Screwed panels close the back of a control cabinet that is 1,830 mm high inside. At each side they press a foam gasket against a 40 mm wide lip of 3 mm sheet, too thin to hold a thread that is opened again and again. Behind each lip we need something for the M6 panel screws to bite in. They lie 20 mm from the cabinet's outer side, at 75, 635, 1,195 and 1,755 mm above its floor. The lip's flat inside begins 6 mm from that outer side. Eight pieces a year.

The 3 mm lip would offer an M6 screw three turns of thread. A bar 6 mm thick behind it gives six, one full diameter, and also keeps the lip straight between the screws, so that the gasket is pressed evenly.

I saw it from S235 flat bar, 25 mm wide. Centred on the screws, it starts 7.5 mm from the cabinet's side and so lies flat, clear of the lip's bend. It runs the whole 1,830 mm from floor to roof and is welded to the shell.

Four tapped holes at 560 mm pitch, set evenly about the middle, match the screws. The bar can therefore be fitted either way up, and on either side.

The part in CadQuery (millimetres):

```python
"""Cabinet jamb. It lies along x with its middle at x = 0, so the cabinet's floor is at x = -915; the face at z = 0 lies against the lip."""

import cadquery as cq

CABINET = dict(h=1830, jamb=(25, 6))
DOOR_SCREWS = (680, 560)

w, t = CABINET["jamb"]
thread = 6

result = (
    cq.Workplane("XY")
    .box(CABINET["h"], w, t, centered=(True, True, False))
    .faces(">Z")
    .workplane()
    .rarray(DOOR_SCREWS[1], 1, 4, 1)
    .hole(thread)
)
```
